Four arms carry the motors of a rescue quadcopter, 160 a year. Design the arm itself.

Measure along the arm from the aircraft's centre. A clamp with a 28 mm bore grips it from 84 to 116 mm. A 4 mm steel dowel enters from above, leaning 4 degrees outward from square, on a line that crosses the arm's axis at 101.2 mm. The motor pod is clamped on from 279 to 305 mm and bonded from there to its inner stop at 322 mm, and a 4 mm pin enters square from below at 312.4 mm. Keep the inner end beyond 75 mm, to leave room for plugs and their leads.

The motor at 359 mm lifts with 46 N, and about 0.55 kg hangs there. A hard landing puts 59 N m on the arm at the clamp's edge. In hover the rotor turns at 57 to 73 Hz, and the arm must not resonate there. Power leads run inside, and a plug of 15.5 x 8 mm has to pass.

Stiffness decides this part. A 28 mm tube with a 2 mm wall has I = 13,900 mm⁴. With 243 mm free and 0.55 kg at the end it comes to about 96 Hz, which leaves room above 73 Hz for some give at the clamp. A 1 mm wall would give 72 Hz, inside the band.

The landing then causes only 59,000 / 992 = 60 MPa, so ordinary 6061-T6 is ample. The 24 mm bore passes the plug, which is 17.4 mm across its corners.

The tube is sawn to 242 mm, from 80 mm out to the pod's stop. Both holes are drilled and reamed to 4.02 mm in one jig, because they set the motor's angle to the body. Each goes through one wall only: the dowel's through the top, on a line that crosses the axis 21.2 mm from the inner end, and the pin's through the bottom, 9.6 mm from the outer.

The model, in CadQuery:

```python
"""Arm tube. x runs outward along its axis from the inner end, which lies 80 mm from the aircraft's centre; z points up."""

import math
import cadquery as cq


def sin(degrees):
    return math.sin(math.radians(degrees))


def cos(degrees):
    return math.cos(math.radians(degrees))


DIAGONAL = 715
DIHEDRAL = 4
TUBE_D = 28
TUBE_BORE, TUBE_FROM, TUBE_L = 24, 80, 242  # the 2 mm wall keeps the arm's modes above a loaded hover's 73 Hz
DOWEL_X = 101
DOWEL_D = 4
TUBE_HOLE_D = DOWEL_D + 0.02  # reamed
SEAT_H = 14
POD_S = (DIAGONAL / 2 + SEAT_H * sin(DIHEDRAL)) / cos(DIHEDRAL)
POD_PIN_X = -47

TUBE_HOLES = (
    cq.Plane(origin=(DOWEL_X / cos(DIHEDRAL) - TUBE_FROM, 0, 0), xDir=(0, 1, 0), normal=(sin(DIHEDRAL), 0, cos(DIHEDRAL))),
    cq.Plane(origin=(POD_S + POD_PIN_X - TUBE_FROM, 0, 0), xDir=(0, 1, 0), normal=(0, 0, -1)),
)

tube = cq.Workplane("YZ").circle(TUBE_D / 2).circle(TUBE_BORE / 2).extrude(TUBE_L)
for hole in TUBE_HOLES:
    tube = tube.cut(cq.Workplane(hole).circle(TUBE_HOLE_D / 2).extrude(TUBE_D))

result = tube
```
